Between the second and last gear stages of a handheld plastic welding extruder runs this countershaft, at 867 rpm in grease, with 4.6 N m at peak. Taking the rear face of its front bearing as zero and measuring rearward, two 608 bearings of 8 mm bore lie from -7 to 0 and from 27 to 34 mm; a 52-tooth wheel of module 1 and 20°, shifted by -0.35, meshes from 2 to 14 mm on an axis 32 mm away and must turn 12/52 as fast; and the wheel that drives the shaft has a hub 10 mm in bore from 16 to 26 mm, with a 3 mm keyway. The firm builds 3,000 tools a year, with one such shaft in each.

I cut the 12-tooth pinion into the shaft itself. Its roots are only 10.2 mm across, so a separate pinion would keep only 1.1 mm of metal round an 8 mm bore. The shaft is turned from 16MnCr5, hobbed, case-hardened for the teeth and ground on its seats.

The teeth are shifted by 0.35. Twelve teeth of 20° would otherwise be undercut, and the roots would drop to 9.5 mm, below the 10 mm wheel seat. As it is, every seat lies under the roots, and the hob runs out freely.

The teeth end at 16 mm and form the shoulder for the driving wheel. Its seat is 10.02 mm for a light press, and a 3 x 8 mm key takes the torque. Counting only the 8.2 mm left under the keyway, 4.6 N m twists the shaft with 16T/πd³ = 43 MPa.

Both journals are 8 mm, with shoulders for the bearings' inner rings. Grooves 1 mm wide let the grinding wheel run out, and centre holes in both ends hold the shaft for turning and grinding.

The model, in FreeCAD:

```python
"""Slow pinion shaft. All its seats lie under the roots of the teeth, so the hob runs out freely."""

import math
import FreeCAD as App
import Part
from FreeCAD import Vector

STAGES = [(1, 52, 12, 0.35), (0.8, 56, 13, 0.35), (0.6, 80, 20, 0)]  # module, wheel's teeth, pinion's teeth, pinion's shift; from the screw to the motor
BACKLASH = 0.08
CASE_X = 241
PLATE_X = 268
PLATE_T = 8.5
SLOW_WHEEL_X = 257
BEARINGS = {"6003": (17, 35, 10, 22.8), "608": (8, 22, 7, 12.5), "626": (6, 19, 6, 10.2)}  # bore, outside, width, over the inner ring
WHEELS = [(15, 22, 14, 2), (10, 18, 10, 2), (7.5, 12, 8, 1.2)]  # bore, hub, length, length of the hub before the teeth
KEYS = [(5, 12, 3, 2.3), (3, 8, 1.8, 1.4), (2, 6, 1.2, 1)]  # DIN 6885 A: width, length, depth in the shaft, depth in the hub
PRESS = 0.02
LEAD_IN = 0.5
RELIEF_W = 1
RELIEF_DEPTH = 0.2
CENTRE_D = 3
JOURNAL_FIT = 0.006
COVER_X = PLATE_X + PLATE_T
FAST_WHEEL_X = COVER_X
KEY_X = [x + length / 2 + 0.3 for x, (_, _, length, _) in zip((CASE_X, SLOW_WHEEL_X, FAST_WHEEL_X), WHEELS)]


def polar(radius, angle):
    return radius * math.cos(math.radians(angle)), radius * math.sin(math.radians(angle))


def turned(*profile):
    """A round piece about z; the profile's points are (diameter, z)."""
    points = [Vector(d / 2, 0, z) for d, z in profile]
    face = Part.Face(Part.makePolygon(points + points[:1]))
    return face.revolve(Vector(0, 0, 0), Vector(0, 0, 1), 360)


def stepped(*steps):
    """A shaft whose steps are (diameter, from z, to z)."""
    return turned((0, steps[0][1]), *[(d, z) for d, *ends in steps for z in ends], (0, steps[-1][2]))


def rims(piece, *sizes):
    """The circular edges of a piece at each (diameter, z)."""
    circles = [edge for edge in piece.Edges if isinstance(edge.Curve, Part.Circle)]
    return [edge for edge in circles if any(abs(2 * edge.Curve.Radius - d) < 0.002 and abs(edge.Curve.Center.z - z) < 0.002 for d, z in sizes)]


def spur(module, teeth, shift, z0, z1):
    """Involute teeth of 20 degrees, the first one on x."""
    pitch, alpha = module * teeth / 2, math.radians(20)
    base, root, tip = pitch * math.cos(alpha), pitch + module * (shift - 1.25), pitch + module * (shift + 1)
    involute = lambda angle: math.tan(angle) - angle
    thick = module * (math.pi / 2 + 2 * shift * math.tan(alpha)) - BACKLASH / 2
    half = lambda r: math.degrees(thick / (2 * pitch) + involute(alpha) - involute(math.acos(min(base / r, 1))))
    start, edges = max(base, root), []
    flank = (start, 0.6 * start + 0.4 * tip, tip)
    for k in range(teeth):
        point = lambda r, side, tooth=k: Vector(*polar(r, 360 * tooth / teeth + side * half(r)), z0)
        if root < start:
            edges.append(Part.makeLine(point(root, -1), point(start, -1)))
        edges.append(Part.Arc(*[point(r, -1) for r in flank]).toShape())
        edges.append(Part.Arc(*[point(tip, side) for side in (-1, 0, 1)]).toShape())
        edges.append(Part.Arc(*[point(r, 1) for r in reversed(flank)]).toShape())
        if root < start:
            edges.append(Part.makeLine(point(start, 1), point(root, 1)))
        edges.append(Part.makeLine(point(root, 1), point(root, -1, k + 1)))
    return Part.Face(Part.Wire(edges)).extrude(Vector(0, 0, z1 - z0))


def pinion_teeth(stage, z0, z1):
    module, _, teeth, shift = STAGES[stage]
    return spur(module, teeth, shift, z0, z1)


def centre_hole(z, way):
    """A centre hole from the level z toward +z (way 1) or -z (-1)."""
    return Part.makeCone(CENTRE_D / 2, 0, CENTRE_D * math.sqrt(3) / 2, Vector(0, 0, z), Vector(0, 0, way))


def key_floor(stage):
    """The height of the floor of a shaft's keyway over the axis."""
    return WHEELS[stage][0] / 2 - KEYS[stage][2]


def key_seat(stage, origin_x):
    """The closed keyway of a stage's wheel, to be milled into the shaft."""
    width, length, _, _ = KEYS[stage]
    x, z = key_floor(stage), KEY_X[stage] - origin_x
    r, end = width / 2, length / 2
    a, b = Vector(x, -r, z - end + r), Vector(x, -r, z + end - r)
    c, d = Vector(x, r, z + end - r), Vector(x, r, z - end + r)
    slot = Part.Wire([
        Part.makeLine(a, b),
        Part.Arc(b, Vector(x, 0, z + end), c).toShape(),
        Part.makeLine(c, d),
        Part.Arc(d, Vector(x, 0, z - end), a).toShape(),
    ])
    return Part.Face(slot).extrude(Vector(width, 0, 0))


def relief(d, z, way):
    """The grinding wheel's run-out beside the shoulder at z."""
    floor, over, end = round(d) - 2 * RELIEF_DEPTH, d + 0.1, z + way * RELIEF_W
    return turned((floor, z), (over, z), (over, end), (floor, end))


bore, _, width, _ = BEARINGS["608"]
journal, seat, wheel, plate = bore + JOURNAL_FIT, WHEELS[1][0] + PRESS, SLOW_WHEEL_X - CASE_X, PLATE_X - CASE_X
shaft = stepped((journal, -width, 0), (WHEELS[1][0], 0, wheel), (seat, wheel, plate), (journal, plate, plate + width))
shaft = shaft.makeChamfer(LEAD_IN, rims(shaft, (journal, -width), (journal, plate + width)))
shaft = shaft.makeChamfer(0.2, rims(shaft, (seat, plate)))
shaft = shaft.fuse(pinion_teeth(0, 1, wheel)).removeSplitter()
for tool in (
    relief(journal, 0, -1),
    relief(seat, wheel, 1),
    relief(journal, plate, 1),
    key_seat(1, CASE_X),
    centre_hole(-width, 1),
    centre_hole(plate + width, -1),
):
    shaft = shaft.cut(tool)

result = shaft.removeSplitter()
Part.show(result)
```
